- Job: press a rubber insert into its seat, so that it grips a bundle of robot cables and takes their pull and twist.
- Seat: 48 mm bore, 20 deep, with a shoulder at its bottom. The insert is 22 long when free and must end up level with the face.
- Threads round the seat: three M3, 8 deep, evenly spaced on a 56 mm circle.
- The narrowest of the faces it sits on is 63 across; another is sunk in a recess of 65.
- Cable bundle: up to 40 across. It moves slightly where it leaves the insert.
- Surroundings: indoor air, some damp.
- Quantity: four in each robot, 1,600 a year.

A flat ring does this. Its 42 mm bore lets the 40 mm bundle through and still covers the outer 3 mm of the insert all round. Screwed down to the face, it squeezes the rubber by the 2 mm that stand out. The outside is 63, level with the narrowest face and free in the 65 recess; that leaves 1.8 of steel outside each 3.4 screw hole.

The shape is a plain outline, so it is laser-cut from S235 sheet, and the three holes are drilled in a jig. At 4 mm thick, an M3 x 10 screw enters its thread by 6 and doesn't reach the bottom.

Cables can rub on the bore, so the cut edges are rounded by tumbling before the ring is zinc-plated against damp.

The part in OpenSCAD (millimetres):

```openscad
// Gland ring.

$fn = 96;

CLEARANCE_M3 = 3.4;  // ISO 273, medium

GLAND_D = 63;
GLAND_T = 4;
GLAND_TURN = 47;
HARNESS_BORE = 42;
GLAND_PCD = 56;
GLAND_COUNT = 3;

eps = 0.01;

// Places its children evenly on a pitch circle.
module ring(pcd, count, start = 0) {
    for (k = [0 : count - 1])
        rotate([0, 0, start + 360 * k / count])
            translate([pcd / 2, 0, 0])
                children();
}

module gland() {
    difference() {
        cylinder(d = GLAND_D, h = GLAND_T);
        translate([0, 0, -eps])
            cylinder(d = HARNESS_BORE, h = GLAND_T + 2 * eps);
        // turned so that at one of the seats a driver passes the casting beside it
        ring(GLAND_PCD, GLAND_COUNT, GLAND_TURN)
            translate([0, 0, -eps])
                cylinder(d = CLEARANCE_M3, h = GLAND_T + 2 * eps);
    }
}

gland();
```
